Two parallel 20 mm shafts, 330 mm apart, carry the front and rear knees of a robot's lift, and a rod on each side must keep them in step. It pulls with up to 13 kN while the shafts turn about 41 degrees in it at each stroke, without regular greasing, and it has 13.5 mm of width between the links beside it. Two 8 mm inductive switches look at its flank, centred 6 mm below the line between the shafts when the lift is down and 6 mm above it when up; 1,600 rods are needed a year.

A pulling rod between two shafts needs little more than a flat bar with an eye at each end. Laser-cut S355 suits that, and the inductive switches see steel well. The plate is 12 thick, which leaves 1.5 mm in all between the neighbouring links.

Each eye is 40 across with a 23 mm seat for a PTFE-lined bush, so it needs no greasing. The bush carries 13,000 / (20 × 12) = 54 MPa. The weakest section is across the eye: (40 − 23) × 12 = 204 mm², or 64 MPa.

Between the eyes the rod narrows to 24, where it sees 45 MPa. That width still covers an 8 mm switch set 6 mm off the axis, with 2 mm to spare. Fillets of 20 lead into the eyes. Both seats are bored in one set-up to hold the 330, and the rod is zinc plated.

The part in build123d (millimetres):

```python
"""Long rod."""

from build123d import *

PIVOT_Y = 165
BUSH_D = 23
EYE_R = 20
ROD_T = 12
ROD_H = 24
DOWN = (Align.CENTER, Align.CENTER, Align.MAX)


def drilled(diameter, depth):
    Cylinder(diameter / 2, depth, align=DOWN, mode=Mode.SUBTRACT)


def sunk(diameter, depth, mouth):
    """A hole with a 90 degree countersink or lead-in."""
    drilled(diameter, depth)
    Cone(diameter / 2 - 0.1, mouth / 2, (mouth - diameter) / 2 + 0.1, align=DOWN, mode=Mode.SUBTRACT)


def bored(diameter, depth):
    sunk(diameter, depth, diameter + 1)


length = 2 * PIVOT_Y
thickness = ROD_T
waist = ROD_H

with BuildPart() as bar:
    with BuildSketch() as outline:
        with Locations((length / 2, 0)):
            if waist < 2 * EYE_R:
                Rectangle(length, waist)
            else:
                SlotCenterToCenter(length, waist)
        if waist < 2 * EYE_R:
            with Locations((0, 0), (length, 0)):
                Circle(EYE_R)
            fillet([corner for corner in outline.vertices() if abs(abs(corner.Y) - waist / 2) < 0.01], 20)
    extrude(amount=thickness)
    with Locations((0, 0, thickness), (length, 0, thickness)):
        bored(BUSH_D, thickness)

result = bar.part
```
